Next job is the white seat of a stacking banquet chair. Datum: centre of its top, z = 0, with y measured forward from the rear feet.

It rests on two 25 mm wide cross bars, tops at z = -5.5, centred at y = 60 and 404, and on the front legs, Ø31, tops at z = -2.5, at (±176, 404). Two side rails, 15 wide and 25 tall with tops at z = -13.5, run from x = ±88 at the rear bar to ±139 at the front. Each rail ends in a flange 52 wide, top at z = -8.5, held to the bar by two M6 screws at z = -18; their heads face the other bar and need room for a key. Screws of 4.2 mm come up through the rails at (±99, 144) and (±128, 319), reaching 10 mm above.

Stacked chairs' legs pass the sides: stay within x = ±127 back from y = 88, then inside a line to ±169 at y = 232. The chair's own uprights, Ø31, stand at (±142, 60); clear them too. At the front, stay behind y = 433.

Load: 2,000 N, or 1,000 N from a knee or a foot anywhere. Outdoors; 50,000 a year.

I mould it in glass-filled polypropylene, PP-GF30, which is stiffer than plain PP and needs no paint. Outdoors it must be a UV-stabilised grade, or the sun makes it brittle. Everything draws along z, so the tool just opens and shuts, with the gate hidden under the front rim.

The plan follows the passing legs: 248 mm wide at the rear, about 393 at the front. The wall is 2.5 mm. A skirt 38 mm deep covers the rails along the rear half and rises to a 14 mm rim at the front.

The strength is in the ribs, only 1.6 mm thick at the root so they don't sink the top. Cross ribs every 17.5 mm run unbroken over both rails; between the rails they deepen to 22 mm below the top. Seven long ribs share a knee or a foot between the cross ribs, and step onto the cross bars with a 2 mm radius. I estimate up to 73 MPa there, against about 80 at break, so that load must be tested.

Four bosses stand on the rails with 3.6 mm pilots that stop 1.8 mm under the top.

The part in CadQuery (millimetres):

```python
"""Seat."""

from math import degrees, radians, tan
import cadquery as cq

FOOT, KNEE, TOP = (177, 0, 4.6), (133, 77, 500), (172, 1, 918)
KNEE_R = 1000
FRONT_X, FRONT_Y, FRONT_D = 176, 404, 31
APRON_Z = 431
APRON = 25
DRAFT = 1
APRON_BOX = (19, 19, 2, 2.4)  # the steel tube inside an apron, as the cross bars are called here: width, height, wall, corner radius
RAIL_BOX, RAIL_X, RAIL_DROP = (15, 25, 1.5, 3), (88, 139), 8  # x at the rear and the front; its middle lies so far under the flange screws
PAD_T = 6
FLANGE_T = 5
SEAT_Z, SEAT_WALL, SEAT_EDGE_R, LIP_DEPTH = 449, 2.5, 5, 11
SEAT_SIDE = [(124, 42, 7), (124, 88, 60), (166, 232, 300)]  # x, y, radius
SKIRT_DEPTH, SKIRT_TO, SKIRT_R, RIM_DEPTH = 38, 230, 600, 14  # from y = SKIRT_TO the side skirt rises to the front rim
SEAT_GAP, LEG_GAP = 2, 3  # play beside rails and aprons, and round the front legs
RIB_T, RIB_DEPTH, RIB_DRAFT, RIB_PITCH, RIB_COUNT, LONG_RIBS = 1.2, 22, 0.6, 17.5, 17, 7  # the long ones share a knee or a foot near an apron
BELLY_L, BELLY_SLOPE = 244, 60  # between the rails the ribs run deeper, short of the room for a key at the flange screws
BOSS_D, BOSS_Y, BOSS_FLOOR, SEAT_PILOT = 8.4, 5 * RIB_PITCH, 1.8, 3.6
SIDES = (1, -1)
LEG, BACK = cq.Vector(KNEE) - cq.Vector(FOOT), cq.Vector(TOP) - cq.Vector(KNEE)
KNEE_ANGLE = LEG.getAngle(BACK)  # in radians
LEG_RUN = LEG.Length - KNEE_R * tan(KNEE_ANGLE / 2)
KNEE_RUN = KNEE_R * KNEE_ANGLE


def facing(origin, axis, toward):
    """A place with its z along the axis, and its x as near to `toward` as can be."""
    axis = axis.normalized()
    return cq.Location(cq.Plane(origin, toward - axis * toward.dot(axis), axis))


def station(run):
    """The place so far along an upright, from its own foot."""
    bent = min(max(run - LEG_RUN, 0), KNEE_RUN)
    return (
        cq.Location((KNEE_R, 0, LEG_RUN))
        * cq.Location((0, 0, 0), (0, 1, 0), degrees(bent / KNEE_R))
        * cq.Location((-KNEE_R, 0, run - LEG_RUN - bent))
    )


def post(z):
    """The point of an upright's axis at that height."""
    upright = facing(FOOT, LEG, BACK)
    run = z
    for _ in range(5):
        run += z - (upright * station(run)).toTuple()[0][2]
    return cq.Vector((upright * station(run)).toTuple()[0])


REAR_Y = post(APRON_Z).y
MIDDLE_Y = (REAR_Y + FRONT_Y) / 2
RAIL_RUN = cq.Vector(RAIL_X[1] - RAIL_X[0], FRONT_Y - REAR_Y - APRON_BOX[0] - 2 * (PAD_T + FLANGE_T), 0)
RAIL_MIDDLE = cq.Vector(sum(RAIL_X) / 2, MIDDLE_Y, APRON_Z - RAIL_DROP)
RAIL_TOP = RAIL_MIDDLE.z + RAIL_BOX[1] / 2
RAIL_HOLES = [RAIL_MIDDLE + RAIL_RUN * (s * BOSS_Y / RAIL_RUN.y) for s in SIDES]
BOSSES = [(s * p.x, p.y) for s in SIDES for p in RAIL_HOLES]


def rounded_outline(half, inset=0):
    """A symmetric outline from the (x, y, radius) corners of its right half."""
    corners = [*half, *[(-x, y, r) for x, y, r in half[::-1]]]
    points = [cq.Vector(x, y, 0) for x, y, _ in corners]
    face = cq.Face.makeFromWires(cq.Wire.makePolygon(points, close=True))
    for point, (_, _, r) in zip(points, corners):
        corner = min(face.Vertices(), key=lambda v: (v.Center() - point).Length)
        face = face.fillet2D(r, [corner])
    outline = face.outerWire()
    return outline.offset2D(-inset)[0] if inset else outline


SEAT_CORNER = FRONT_D / 2 + LEG_GAP + SEAT_WALL
SEAT_X, REST = FRONT_X + SEAT_CORNER, APRON_Z + APRON / 2 - SEAT_Z
SEAT_HALF = [*SEAT_SIDE, (SEAT_X, FRONT_Y - SEAT_CORNER / 2, 4 * SEAT_CORNER), (SEAT_X, FRONT_Y + SEAT_CORNER, SEAT_CORNER)]


def under_seat():
    """All that lies below the lower edge of the skirt and the front rim."""
    front, low = FRONT_Y + 3 * SEAT_CORNER, -2 * SKIRT_DEPTH
    half_width = SEAT_X + 2 * SEAT_CORNER
    return (
        cq.Workplane("YZ", origin=(-half_width, 0, 0))
        .polyline([(0, -SKIRT_DEPTH), (0, low), (front, low), (front, -RIM_DEPTH), (FRONT_Y, -RIM_DEPTH), (SKIRT_TO, -SKIRT_DEPTH)])
        .close()
        .extrude(2 * half_width)
        .edges(cq.selectors.NearestToPointSelector((0, SKIRT_TO, -SKIRT_DEPTH)))
        .fillet(SKIRT_R)
    )


def seat_block(wall):
    """The seat's outside, or so far within it. Its top lies at z = 0."""
    return (
        cq.Workplane("XY")
        .add(rounded_outline(SEAT_HALF, wall))
        .toPending()
        .extrude(SKIRT_DEPTH - wall, taper=DRAFT)
        .faces(">Z")
        .edges()
        .fillet(SEAT_EDGE_R - wall)
        .translate((0, 0, -SKIRT_DEPTH))
    )


def seat_ribs():
    """They run unbroken over the side rails to the skirt, and rest on both aprons."""
    rail = RAIL_TOP - SEAT_Z
    between = FRONT_Y - REAR_Y - APRON - 2 * SEAT_GAP
    belly = [RAIL_MIDDLE + RAIL_RUN * (s * BELLY_L / 2 / RAIL_RUN.y) - cq.Vector(RAIL_BOX[0] / 2 + SEAT_GAP, 0, 0) for s in (-1, 1)]
    depth = (
        cq.Workplane("XY", origin=(0, MIDDLE_Y, rail))
        .box(3 * SEAT_X, between, -rail, centered=(True, True, False))
        .union(
            cq.Workplane("XY", origin=(0, MIDDLE_Y, REST))
            .box(3 * SEAT_X, FRONT_Y, -REST, centered=(True, True, False))
        )
        .edges(
            cq.selectors.BoxSelector(
                (-1, MIDDLE_Y - between / 2 - 1, REST - 1),
                (1, MIDDLE_Y + between / 2 + 1, REST + 1),
            )
        )
        .fillet(SEAT_GAP)  # the steps onto the aprons
    )
    depth = depth.union(
        cq.Workplane("XY", origin=(0, 0, rail))
        .polyline([*[(p.x, p.y) for p in belly], *[(-p.x, p.y) for p in belly[::-1]]])
        .close()
        .extrude(-(RIB_DEPTH + rail), taper=BELLY_SLOPE)
    )

    # drawn at the top, where the draft has made them wider
    wider = 2 * RIB_DEPTH * tan(radians(RIB_DRAFT))
    ribs = (
        cq.Workplane("XY", origin=(0, MIDDLE_Y, 0))
        .rarray(1, RIB_PITCH, 1, RIB_COUNT)
        .rect(2 * SEAT_X + wider, RIB_T + wider)
        .extrude(-RIB_DEPTH, taper=RIB_DRAFT)
    )
    for y, x in zip((REAR_Y, FRONT_Y), RAIL_X):
        ribs = ribs.union(
            cq.Workplane("XY", origin=(0, y, 0))
            .rect(2 * x + wider, RIB_T + wider)
            .extrude(-RIB_DEPTH, taper=RIB_DRAFT)
        )
    long_ribs = (
        cq.Workplane("XY", origin=(0, MIDDLE_Y, 0))
        .rarray(RIB_PITCH, 1, LONG_RIBS, 1)
        .rect(RIB_T + wider, FRONT_Y - REAR_Y + wider)
        .extrude(-RIB_DEPTH, taper=RIB_DRAFT)
    )
    bosses = (
        cq.Workplane("XY")
        .pushPoints(BOSSES)
        .circle(BOSS_D / 2 - rail * tan(radians(RIB_DRAFT)))
        .extrude(rail, taper=RIB_DRAFT)
    )
    return ribs.union(long_ribs).intersect(depth).union(bosses)


hollow = seat_block(SEAT_WALL).cut(seat_ribs())

# the skirt rests on the rear apron, and a lip hangs behind it
near, far = REAR_Y - APRON / 2 - SEAT_GAP, REAR_Y + APRON / 2 + SEAT_GAP
slot = (
    cq.Workplane("YZ", origin=(-SEAT_X, 0, 0))
    .polyline([(0, -LIP_DEPTH), (0, -SKIRT_DEPTH), (far + 2, -SKIRT_DEPTH), (far, REST), (near, REST), (near - 0.1, -LIP_DEPTH)])
    .close()
    .extrude(2 * SEAT_X)
    .edges(cq.selectors.NearestToPointSelector((0, far, REST)))
    .fillet(SEAT_GAP)
)
pilots = (
    cq.Workplane("XY", origin=(0, 0, RAIL_TOP - SEAT_Z))
    .pushPoints(BOSSES)
    .circle(SEAT_PILOT / 2)
    .extrude(SEAT_Z - RAIL_TOP - BOSS_FLOOR, taper=RIB_DRAFT)
)

result = seat_block(0).cut(hollow).cut(under_seat()).cut(slot).cut(pilots)
```
